Two equal gears, with an idler between them, carry a motor's turning across a robot's wrist. One sits on the motor, the other on a cross shaft, and both places take the same part.

- Idler: 52 teeth, module 1.25, 20°, 8 mm wide, 52.5 mm from each gear's axis.
- Both shafts are 12 mm with a 4 mm key and an M4 thread in the end.
- The idler's teeth start 6 mm above the face on which the gear rests. The shafts end 14 to 14.5 mm above that face.
- On the cross shaft the gear rests on a ball bearing's inner ring. The standing outer ring begins at 20.1 mm diameter and must not be touched.
- Peak 3.8 N m, reversing, 4,200 rpm, in oil.
- 1,600 a year; flank grinding is bought outside.

The centre distance leaves 32 teeth: 1.25 × (32 + 52) / 2 = 52.5 mm. They are 9 mm wide, 1 mm more than the idler's. The tooth force is 3.8 / 0.02 = 190 N, about 52 MPa in bending.

The hub is the tight spot. It is 6 mm long, to lift the teeth to the idler. Its diameter must stay under the bearing's 20.1 mm and still leave metal over the keyway. At 19.5 mm it clears the standing ring and keeps 1.7 mm of wall.

The gear is 15 mm long in all, so it ends 0.5 to 1 mm beyond either shaft, and a washer with an M4 screw clamps it on both. It is turned, broached for the key, hobbed and case-hardened; then bore and flanks are ground to keep play and noise low.

The model, in FreeCAD:

```python
"""Wrist pinion. Its teeth start at z = 0; the hub's end, on which the gear rests, lies at z = -6."""

import math
import FreeCAD as App
import Part
from FreeCAD import Vector

KEYS = {12: (4, 1.5)}  # shaft: the key's width, and its height above the shaft


def polar(radius, angle):
    return Vector(radius * math.cos(math.radians(angle)), radius * math.sin(math.radians(angle)), 0)


module, teeth, width, bore, hub_d, hub = 1.25, 32, 9, 12, 19.5, 6
BACKLASH = 0.02  # of the module, on each gear, once its flanks are ground


def flank():
    """Radius and half the tooth's angle along a 20 degree involute, from root to tip."""
    pitch, pressure = module * teeth / 2, math.radians(20)
    base, root, tip = pitch * math.cos(pressure), pitch - 1.25 * module, pitch + module
    at_base = (math.pi / 2 - BACKLASH) / teeth + math.tan(pressure) - pressure
    radii = [root + (tip - root) * k / 6 for k in range(7)]
    rolls = [math.acos(min(base / r, 1)) for r in radii]
    return [(r, math.degrees(at_base - math.tan(a) + a)) for r, a in zip(radii, rolls)]


def spline(points):
    curve = Part.BSplineCurve()
    curve.interpolate(points)
    return curve.toShape()


def cut_teeth(blank):
    """Leaves of the blank what lies inside the toothed outline; one tooth points along x."""
    side, step, edges = flank(), 360 / teeth, []
    for k in range(teeth):
        rising = [polar(r, k * step - a) for r, a in side]
        falling = [polar(r, k * step + a) for r, a in side[::-1]]
        edges += [
            spline(rising),
            Part.LineSegment(rising[-1], falling[0]).toShape(),
            spline(falling),
            Part.LineSegment(falling[-1], polar(side[0][0], (k + 1) * step - side[0][1])).toShape(),
        ]
    toothed = Part.Face(Part.Wire(edges)).extrude(Vector(0, 0, width))
    return blank.cut(Part.makeCylinder(side[-1][0] + 5, width).cut(toothed))


# A blank: the rim, then the hub's corners from the upper face round to the lower.
tip_radius = module * (teeth / 2 + 1)
chamfer = 0.4
profile = [
    (tip_radius + 1, 0),
    (tip_radius + 1, width),
    (bore / 2 + chamfer, width),
    (bore / 2, width - chamfer),
    (bore / 2, -hub + chamfer),
    (bore / 2 + chamfer, -hub),
    (hub_d / 2 - chamfer, -hub),
    (hub_d / 2, -hub + chamfer),
    (hub_d / 2, -1),
    (hub_d / 2 + 1, 0),
]
outline = Part.makePolygon([Vector(r, 0, z) for r, z in profile + profile[:1]])
wheel = Part.Face(outline).revolve(Vector(0, 0, 0), Vector(0, 0, 1), 360)

# Width of the hub's keyway, and its floor from the axis
key_width, floor = KEYS[bore][0], bore / 2 + KEYS[bore][1] + 0.3
wheel = wheel.cut(Part.makeBox(floor, key_width, hub + width, Vector(0, -key_width / 2, -hub)))

result = cut_teeth(wheel)
Part.show(result)
```
